- Closes the round service opening in a robot's lower arm, behind which the cable couplings lie. It comes off whenever a harness is changed.
- Seat: flat, 204 outside, opening 176.
- Six M4 threads on a 190 circle, every 60° from 0°, 9 deep.
- Between them lies a rubber gasket 1 mm thick, squeezed to 0.85.
- IP67: up to 1 m of water outside, or 10 kPa.
- People work beside the arm, so no screw head or edge may catch a sleeve.
- 600 a year: too few for a large die.

A round lid at this volume is a turning job, in 6061-T6, with only the screw recesses milled afterwards.

The top is a shallow dome, 14 high, with a 4 mm rounded edge that can't catch clothing and sheds water. The shell is 3 to 4 mm thick. Even a flat disc of 3 mm would see only 1.24 × 0.01 × 88² / 3² = 11 MPa under 1 m of water.

A spigot 3 deep fits the opening with 0.15 of play in radius, so the lid finds its own place while the screws are started. The rim outside it is solid and presses the gasket over its full width.

The screws sit in three curved recesses, two heads in each. That sinks the heads below the dome and takes three milling cuts instead of six. Under each head 2.5 mm of metal remains. A sleeve could catch on the recesses' upper edges if they stayed sharp, so one pass of a pointed 12 mm cutter of 90° along each recess gives them a chamfer of 0.5 mm, and of up to 0.7 mm round the ends, where the cutter dips 0.1 mm deeper. The cutter runs 0.6 mm outside the screws' circle, because the dome falls toward the rim, and its tip stays at least 1.2 mm above the recess's floor.

The part in FreeCAD (millimetres):

```python
"""Hub cover."""

import math
import FreeCAD as App
import Part
from FreeCAD import Vector

CLEARANCE = {3: 3.4, 4: 4.5, 5: 5.5, 6: 6.6, 8: 9, 16: 18, 20: 24}
HEAD = {3: 5.5, 4: 7, 5: 8.5, 6: 10, 8: 13, 16: 24}  # ISO 4762
LEAD_IN = 0.5
HUB_COVER = dict(r=102, opening=88, screw_r=95, screws=6, crown=14)
COVER_WALL = 3
COVER_EDGE = 4
COVER_SPIGOT = 3
COVER_SCREW_SEAT = 2.5
RECESS_BREAK = [(6, 2.2), (10, 6.2)]  # height and half width of the 90 degree cut that chamfers the recesses' upper edges by 0.5
RECESS_BREAK_DIP = 0.1  # deeper at the recesses' ends, so that the cuts cross there and don't just touch
RECESS_BREAK_OUT = 0.6  # the cut runs so far outside the screws' circle, because the dome falls toward the rim
O = Vector(0, 0, 0)
Z = Vector(0, 0, 1)


def polar(r, angle, z=0):
    return Vector(r * math.cos(math.radians(angle)), r * math.sin(math.radians(angle)), z)


def cover_screws(c):
    return [polar(c["screw_r"], k * 360 / c["screws"]) for k in range(c["screws"])]


def outline(points):
    """A closed half section of (r, z) points, counterclockwise; a third number is the radius of the outward arc that leads to the point."""
    edges = []
    for a, b in zip(points, points[1:] + points[:1]):
        start, end = Vector(a[0], 0, a[1]), Vector(b[0], 0, b[1])
        if len(b) > 2:
            chord = end - start
            rise = b[2] - math.sqrt(b[2] ** 2 - (chord.Length / 2) ** 2)
            out = Vector(chord.z, 0, -chord.x) * (rise / chord.Length)
            edges.append(Part.Arc(start, (start + end) * 0.5 + out, end).toShape())
        else:
            edges.append(Part.LineSegment(start, end).toShape())
    return Part.Face(Part.Wire(edges))


def chamfered(points, *which, size=LEAD_IN):
    """The half section with the numbered corners chamfered."""
    out = []
    for k, p in enumerate(points):
        neighbours = (points[k - 1], points[(k + 1) % len(points)])
        out += [tuple(p[i] + (q[i] - p[i]) * size / math.dist(p[:2], q[:2]) for i in (0, 1)) for q in neighbours] if k in which else [p]
    return out


def screw_recess(r, start, end, width, z):
    """A curved slot that takes the heads of two of a cover's screws."""
    half, middle = width / 2, (start + end) / 2
    return Part.Face(Part.Wire([
        Part.Arc(polar(r + half, start, z), polar(r + half, middle, z), polar(r + half, end, z)).toShape(),
        Part.Arc(polar(r + half, end, z), polar(r, end, z) + polar(half, end + 90), polar(r - half, end, z)).toShape(),
        Part.Arc(polar(r - half, end, z), polar(r - half, middle, z), polar(r - half, start, z)).toShape(),
        Part.Arc(polar(r - half, start, z), polar(r, start, z) + polar(half, start - 90), polar(r + half, start, z)).toShape(),
    ]))


def cover_recesses(c):
    pitch = 360 // c["screws"]
    return c["screw_r"], [(start, start + pitch) for start in range(pitch, 360, 2 * pitch)], HEAD[4] + 1


def cover_section(c):
    """A shallow dome with a rounded edge and a spigot."""
    spigot, flat = c["opening"] - 0.15, 20
    edge_x, edge_z = c["r"] - COVER_EDGE, COVER_EDGE
    rise = c["crown"] - COVER_EDGE - edge_z
    reach = (edge_x ** 2 + rise ** 2) / (2 * rise)
    dome = reach + COVER_EDGE
    blend = (edge_x * dome / reach, c["crown"] - dome + (reach - rise) * dome / reach)
    inner = spigot - COVER_WALL

    def under(r):
        return c["crown"] - COVER_WALL - round(r * r / (2 * dome), 1)

    return chamfered([(0, under(flat)), (flat, under(flat)), (inner, under(inner)), (inner, -COVER_SPIGOT), (spigot, -COVER_SPIGOT), (spigot, 0), (c["r"], 0), (c["r"], edge_z),
                      (*blend, COVER_EDGE), (0, c["crown"], dome)], 4)


c = HUB_COVER

section = outline(cover_section(c))
section.rotate(O, Z, 180 / c["screws"])  # the seam lies between two recesses
cover = section.revolve(O, Z, 360)
for spot in cover_screws(c):
    cover = cover.cut(Part.makeCylinder(CLEARANCE[4] / 2, c["crown"], spot))

r, arcs, width = cover_recesses(c)
for start, end in arcs:
    cover = cover.cut(screw_recess(r, start, end, width, COVER_SCREW_SEAT).extrude(Z * c["crown"]))

r += RECESS_BREAK_OUT
(low, narrow), (high, wide) = RECESS_BREAK
for start, end in arcs:  # no sharp edge may catch a sleeve
    for angle, seam in ((start, start + 90), (end, end - 90)):  # the cone's seam lies inside the recess
        spot = polar(r, angle, low)
        cone = Part.makeCone(narrow + RECESS_BREAK_DIP, wide + RECESS_BREAK_DIP, high - low, spot)
        cone.rotate(spot, Z, seam)
        cover = cover.cut(cone)
for start, end in arcs:
    section = outline([(r - narrow, low), (r + narrow, low), (r + wide, high), (r - wide, high)])
    section.rotate(O, Z, start)
    cover = cover.cut(section.revolve(O, Z, end - start))

result = cover
Part.show(result)
```
